- Joins the last two axes of a picking arm: bend axis J5 and tool axis J6, which cross at right angles. The crossing is the datum; x runs along J6, away from the tool.
- It swings between two prongs 80 mm apart along J5.
- J5 reducer output on one side, 35 mm from the datum: 54 mm pilot, six M4 on 40, a 3 mm pin.
- On the other side, 38 mm out, a hollow trunnion: 20 mm spigot, three M4 on 34. The J6 motor's 5 mm lead comes in through it.
- J6 reducer at x −48: body 54 mm, 26 deep, eight M3 on 64.
- J6 motor at x −5: 40 mm square, pilot 30, four M3 on 46; its shaft is clamped by a screw reached from outside.
- A cover behind, and a bracket with two M4 at x −38, 24 apart.
- Zeroing, with the wrist straight: a 5 mm gauge pin comes through the prong on the trunnion's side at x −39, 18 mm off J6 and away from the bracket; a 5 mm gauge key sets J6.
- J5 peaks at 25 N m.
- 40 a year.

Six neighbours need true faces, parallel or at right angles, which a milled block gives directly. At this volume a casting would still need all the same cuts. I use 6061-T6, 76 x 76 x 78 mm, which leaves 2 mm to each prong.

The J6 reducer and the motor's pilot are bored in line from the front. The motor sits in a 44 mm square pocket from the rear, with 2 mm round it. A 10 mm channel beside the pocket breaks into the trunnion's bore, so the lead gets in without another hole in the outside.

The J5 reducer's screws can't be reached from its own side, so six 7.5 mm holes run through from the opposite face to a 6 mm web. At 5 kN each they hold 6 x 5 kN x 0.15 x 20 mm = 90 N m by friction, against 25. Those holes are cut before the pockets that they meet.

An 8 mm side hole reaches the shaft's clamp screw, and a notch in the front takes a gauge key for zeroing J6.

CAD program (CadQuery, mm):

```python
"""Wrist housing."""

import math
import cadquery as cq

X, Y, Z = cq.Vector(1, 0, 0), cq.Vector(0, 1, 0), cq.Vector(0, 0, 1)
LEAD_IN = 0.5
PITCH = {3: 0.5, 4: 0.7}
CLEAR = {4: 4.5}
COUNTERBORE = {4: 7.5}
CENTRE = [(0, 0)]


def face(origin, out):
    """A face of a piece; its normal points out of the metal."""
    return cq.Plane(origin, Y if abs(out.x) > 0.5 else X, out)


def polar(radius, angle):
    return radius * math.cos(math.radians(angle)), radius * math.sin(math.radians(angle))


def circle_of(pcd, count, first=0):
    return [polar(pcd / 2, first + k * 360 / count) for k in range(count)]


def grid(xs, ys):
    return [(x, y) for x in xs for y in ys]


def both(size):
    return -size, size


def drill_point(drill, deep):
    return [(drill / 2, -deep), (0, -deep - drill / 2 * math.tan(math.radians(20)))]


def drilled(on, points, d, depth):
    return on, points, [(d / 2, 0), *drill_point(d, depth)]


def tapped(on, points, d, depth):
    drill = d - PITCH[d]
    side = [(d / 2, 0), (d / 2, -depth), (drill / 2, -depth)]
    return on, points, side + drill_point(drill, depth + 2 * PITCH[d])


def clearance(on, points, d, through):
    return drilled(on, points, CLEAR[d], through + 0.5)


def reamed(on, points, d, depth):
    drill = d - 0.2
    side = [(d / 2, 0), (d / 2, -depth), (drill / 2, -depth)]
    return on, points, side + drill_point(drill, depth + 1)


def seat(on, d, depth):
    """An H7 bore with a lead-in."""
    r = d / 2
    return on, CENTRE, [(r + LEAD_IN, 0), (r, -LEAD_IN), (r, -depth), (0, -depth)]


def opening(on, points, d, depth):
    return on, points, [(d / 2, 0), (d / 2, -depth), (0, -depth)]


def counterbores(on, points, d, depth):
    return opening(on, points, COUNTERBORE[d], depth)


SERVO_100 = {"pilot": 30, "pcd": 46, "screw": 3}
UNIT_17 = {"out_d": 54, "out_pcd": 40, "out_count": 6}  # flat type
UNIT_14 = {"pcd": 64, "count": 8, "screw": 3, "body": 54, "depth": 26}
HUB_SCREW = (7.5, 32.5)  # height above the axis, and depth behind the seat
HUB_WAY_D = 8
PILOT = 3
PIN, PIN_IN = 3, 4  # the dowel that clocks a link on its output, and how far it enters each
FLOAT = 0.4  # play in which a cap or the trunnion centres itself on its bearing before it is screwed tight
WRIST_SIZE, WRIST_CORNER, WRIST_FRONT, WRIST_BACK, J6_MOTOR_X = 76, 10, -48, 30, -5
WRIST_POCKET = 44
WRIST_CHANNEL = (10, 32)
TRUNNION_SPIGOT = 20
TRUNNION_SCREWS = circle_of(34, 3, 60)
TORQUE_ARM_X = -38
TORQUE_ARM_SCREWS = grid([0], both(12))
J5_WEB = 6
ZERO_PIN, ZERO_NOTCH = 5, 6
J5_ZERO = (-39, 18)

WRIST_FAR, WRIST_REAR = face((0, 0, -WRIST_SIZE / 2), -Z), face((WRIST_BACK, 0, 0), X)
J6_SEAT, J6_MOTOR = face((WRIST_FRONT, 0, 0), -X), face((J6_MOTOR_X, 0, 0), X)
TORQUE_ARM_SEAT = face((TORQUE_ARM_X, -WRIST_SIZE / 2, 0), -Y)


def level(z):
    return face((0, 0, z), Z)


def from_below(points):
    return [(x, -y) for x, y in points]


OUTPUT_SCREWS = circle_of(UNIT_17["out_pcd"], UNIT_17["out_count"], 30)
OUTPUT_PIN = polar(UNIT_17["out_pcd"] / 2, 90 - 180 / UNIT_17["out_count"])
OUTPUT_SEAT = level(WRIST_SIZE / 2 - PILOT)
PILOT_SEAT = face((WRIST_FRONT + UNIT_14["depth"] + 0.5, 0, 0), -X)
CLAMP_FACE = face((WRIST_FRONT + HUB_SCREW[1], WRIST_SIZE / 2, HUB_SCREW[0]), Y)
WRIST_HOLES = {
    "screw heads": counterbores(WRIST_FAR, OUTPUT_SCREWS, 4, WRIST_SIZE - PILOT - J5_WEB),
    "trunnion bore": opening(WRIST_FAR, CENTRE, TRUNNION_SPIGOT + FLOAT, 14),
    "trunnion screws": tapped(WRIST_FAR, TRUNNION_SCREWS, 4, 9),
    "zero": reamed(WRIST_FAR, from_below([J5_ZERO]), ZERO_PIN, 6),
    "output pilot": seat(level(WRIST_SIZE / 2), UNIT_17["out_d"], PILOT),
    "output screws": clearance(OUTPUT_SEAT, OUTPUT_SCREWS, 4, J5_WEB),
    "pin": reamed(OUTPUT_SEAT, [OUTPUT_PIN], PIN, PIN_IN + 1),
    "unit bore": seat(J6_SEAT, UNIT_14["body"], UNIT_14["depth"] + 0.5),
    "motor pilot": seat(PILOT_SEAT, SERVO_100["pilot"], J6_MOTOR_X - WRIST_FRONT - UNIT_14["depth"]),
    "clamp way": drilled(CLAMP_FACE, CENTRE, HUB_WAY_D, 29),
    "unit screws": tapped(J6_SEAT, circle_of(UNIT_14["pcd"], UNIT_14["count"]), UNIT_14["screw"], 10),
    "motor screws": tapped(J6_MOTOR, circle_of(SERVO_100["pcd"], 4, 45), SERVO_100["screw"], 6),
    "cap screws": tapped(WRIST_REAR, grid(both(32), [0]), 3, 8),
    "torque arm screws": tapped(TORQUE_ARM_SEAT, TORQUE_ARM_SCREWS, 4, 9),
    "lead-in of the motor": seat(J6_MOTOR, SERVO_100["pilot"], PILOT),
}


def hole_form(side):
    return (
        cq.Workplane("XZ")
        .polyline([(0, 0), *side])
        .close()
        .revolve(360, (0, 0, 0), (0, 1, 0))
        .val()
    )


def machine(body, table):
    """Cuts a table of holes into the part."""
    for on, points, side in table.values():
        form = hole_form(side)
        for x, y in points:
            body = body.cut(cq.Workplane(obj=form.moved(cq.Location(on) * cq.Location((x, y, 0)))))
    return body


def block(width, length, corner, depth, at=(0, 0)):
    """A block with rounded corners, from the rear face forwards."""
    return (
        cq.Workplane(WRIST_REAR)
        .center(*at)
        .rect(width, length)
        .extrude(-depth)
        .edges("|X")
        .fillet(corner)
    )


wide, deep = WRIST_CHANNEL
pocket_depth = WRIST_BACK - J6_MOTOR_X
notch = (
    cq.Workplane(J6_SEAT)
    .center(WRIST_SIZE / 2 - 2.5 + ZERO_NOTCH, 0)
    .slot2D(2 * ZERO_NOTCH, ZERO_PIN)
    .extrude(-ZERO_NOTCH)
)

housing = (
    block(WRIST_SIZE, WRIST_SIZE, WRIST_CORNER, WRIST_BACK - WRIST_FRONT)
    .cut(block(WRIST_POCKET, WRIST_POCKET, 6, pocket_depth))
    .cut(block(wide, deep, 4.5, pocket_depth, (0, -deep / 2)))
    .cut(notch)
)

result = machine(housing, WRIST_HOLES)
```
